Background: a motor drives the first planetary stage of a robot joint. The shaft links them. Measure from its front end.

- Three planets, 26 teeth, module 0.6, 20 degrees, shift −0.4, 11.7 mm from the axis, at 0 to 4 mm (±0.1). Each mesh needs 0.03 mm of play, half from each gear.
- Rotor hub at 4.8 to 9.8 mm: 13 internal teeth of the same module and angle, their spaces cut for teeth shifted +0.4, 7.1 mm inside and 7.8 mm H7 at the roots, to be a press fit.
- Two bearings, 6 × 13 × 5 mm, at 10.5 and 18.1 mm. A 0.5 mm shim and a 0.7 mm circlip hold them at the rear.
- A magnet holder with a 5 mm bore starts at 24.9 mm and needs 2 mm of seat.
- A 3.17 mm rod passes through the middle at another speed.
- 2.6 N·m at peak, 4,200 rpm, 1,500 a year.

A centre distance of 11.7 mm is 39 half-modules, so the sun has 39 − 26 = 13 teeth, shifted +0.4 to match the planets. That shift also keeps so small a gear from being undercut.

The hub has 13 teeth too. The sun's teeth therefore simply run on to 10.5 mm, with their tips ground down to 7.83 mm for the press fit. One hobbing pass makes gear and spline, and no key weakens the shaft. The spline's end is the front bearing's shoulder.

Behind it come a 6 mm journal, a 5.7 mm circlip groove and a 5.03 mm seat for the holder. A 3.5 mm bore clears the rod by 0.165 mm all round. At the tooth roots, 6.78 mm across, 2.6 N·m gives 46 MPa of shear.

The teeth need hard flanks, so the shaft is 16MnCr5, case-hardened 0.15 mm deep to 60 HRC. Journals and spline tips are ground after that.

CAD program (build123d, mm):

```python
"""Rotor shaft, built from its front end, z = 0, to the rear.

The Z_ stations count from the joint's fixed face, which lies 25.9 mm in front of that end.
"""

import math
from collections import namedtuple
from build123d import *

Bearing = namedtuple("Bearing", "bore outside width")
PRESS = 0.03  # on a made shaft, in an H7 bore
LEAD = 0.3
ROTOR_BEARING = Bearing(6, 13, 5)  # 686
MODULE = 0.6
PRESSURE_ANGLE = 20
SUN_TEETH = 13
SHIFT = 0.4  # on the sun; the planets have the opposite
THINNING = 0.015  # of each tooth: half of the mesh's play
SUN_TIP = MODULE * (SUN_TEETH + 2 + 2 * SHIFT - 0.2)  # shortened, to a land of twice the case
SUN_ROOT = MODULE * (SUN_TEETH - 2.5 + 2 * SHIFT)
SPLINE = (7.1, 7.8)  # the sun's teeth, cut down to a stub spline
SUN_BORE = 3.5
Z_ROTOR_SHAFT = 25.9
Z_CUP = 30.7
Z_ROTOR_BEARINGS = (36.4, 44)
CIRCLIP_GROOVE, CIRCLIP_T = (5.7, 0.8), 0.7  # DIN 471 for a 6 mm shaft
CIRCLIP_SHIM = (6.1, 8, 0.5)  # on the inner ring alone: it keeps the circlip's lugs off the outer ring and its shield
Z_CIRCLIP_SHIM = Z_ROTOR_BEARINGS[1] + ROTOR_BEARING.width
Z_CIRCLIP = Z_CIRCLIP_SHIM + CIRCLIP_SHIM[2]
Z_HOLDER = 50.8
Z_SHAFT_END = 52.8
HOLDER_BORE = 5
SHAFT_L = Z_SHAFT_END - Z_ROTOR_SHAFT
SHAFT_TEETH, SHAFT_SPLINE = Z_CUP - Z_ROTOR_SHAFT, Z_ROTOR_BEARINGS[0] - Z_ROTOR_SHAFT
SHAFT_GROOVE, SHAFT_SHOULDER = Z_CIRCLIP + CIRCLIP_T - CIRCLIP_GROOVE[1] - Z_ROTOR_SHAFT, Z_HOLDER - Z_ROTOR_SHAFT
SHAFT_OUTSIDE = [(SUN_TIP, 0, LEAD), (SUN_TIP, SHAFT_TEETH), (SPLINE[1] + PRESS, SHAFT_TEETH), (SPLINE[1] + PRESS, SHAFT_SPLINE, LEAD), (ROTOR_BEARING.bore, SHAFT_SPLINE),
                 (ROTOR_BEARING.bore, SHAFT_SHOULDER, 0.1), (HOLDER_BORE + PRESS, SHAFT_SHOULDER), (HOLDER_BORE + PRESS, SHAFT_L, LEAD)]


def bore(d, length, chamfer=0):
    return [(d, 0, chamfer), (d, length, chamfer)]


def polar(radius, angle):
    return radius * math.cos(math.radians(angle)), radius * math.sin(math.radians(angle))


def chamfered(corners):
    """The closed run of (diameter, z) through these corners, with their chamfers cut."""
    run = []
    for before, corner, after in zip([corners[-1], *corners], corners, [*corners[1:], corners[0]]):
        size = corner[2] if len(corner) > 2 else 0
        for other in (before, after) if size else ():
            share = size / math.hypot((other[0] - corner[0]) / 2, other[1] - corner[1])
            run.append((corner[0] + (other[0] - corner[0]) * share, corner[1] + (other[1] - corner[1]) * share))
        if not size:
            run.append(corner[:2])
    return run


def section(outside, inside=None):
    """Half the section of a turned piece; outside and inside both run from front to rear."""
    inside = inside or [(0, outside[0][1]), (0, outside[-1][1])]
    with BuildSketch(Plane.XZ) as half:
        with BuildLine():
            Polyline([(d / 2, z) for d, z in chamfered(outside + inside[::-1])], close=True)
        make_face()
    return half.sketch


def flank(teeth, shift, thinning, inner, outer, steps=4):
    """Points (radius, half the tooth's angle) up one involute flank, between two diameters."""
    alpha = math.radians(PRESSURE_ANGLE)
    base, involute = MODULE * teeth / 2 * math.cos(alpha), lambda a: math.tan(a) - a
    half = (math.pi / 2 + 2 * shift * math.tan(alpha) - thinning / MODULE) / teeth + involute(alpha)
    start = max(inner / 2, base)
    radii = [start + (outer / 2 - start) * (k / steps) ** 1.5 for k in range(steps + 1)]
    return [(r, math.degrees(half - involute(math.acos(min(base / r, 1))))) for r in [inner / 2] * (inner / 2 < base) + radii]


def toothed(teeth, shift, thinning, inner, outer):
    """The outline of a spur gear, with a tooth on +x."""
    side, pitch = flank(teeth, shift, thinning, inner, outer), 360 / teeth
    with BuildLine() as tooth:
        for way in (-1, 1):
            points = [polar(r, way * angle) for r, angle in side]
            if len(points) > 5:  # radial below the base circle
                Line(points[:2])
            Spline(points[-5:])
        ThreePointArc([polar(outer / 2, way * side[-1][1]) for way in (-1, 0, 1)])
        ThreePointArc([polar(inner / 2, angle) for angle in (side[0][1], pitch / 2, pitch - side[0][1])])
    with BuildSketch() as outline:
        make_face([place * edge for place in PolarLocations(0, teeth) for edge in tooth.edges()])
    return outline.sketch


def sun_teeth():
    return toothed(SUN_TEETH, SHIFT, THINNING, SUN_ROOT, SUN_TIP + 0.1)


with BuildPart() as shaft:
    revolve(section(SHAFT_OUTSIDE, bore(SUN_BORE, SHAFT_L)), Axis.Z)
    extrude(sun_teeth(), SHAFT_L, dir=(0, 0, 1), mode=Mode.INTERSECT)
    with BuildSketch(Plane.XY.offset(SHAFT_GROOVE)):
        Circle(ROTOR_BEARING.bore)
        Circle(CIRCLIP_GROOVE[0] / 2, mode=Mode.SUBTRACT)
    extrude(amount=CIRCLIP_GROOVE[1], mode=Mode.SUBTRACT)

result = shaft.part
```
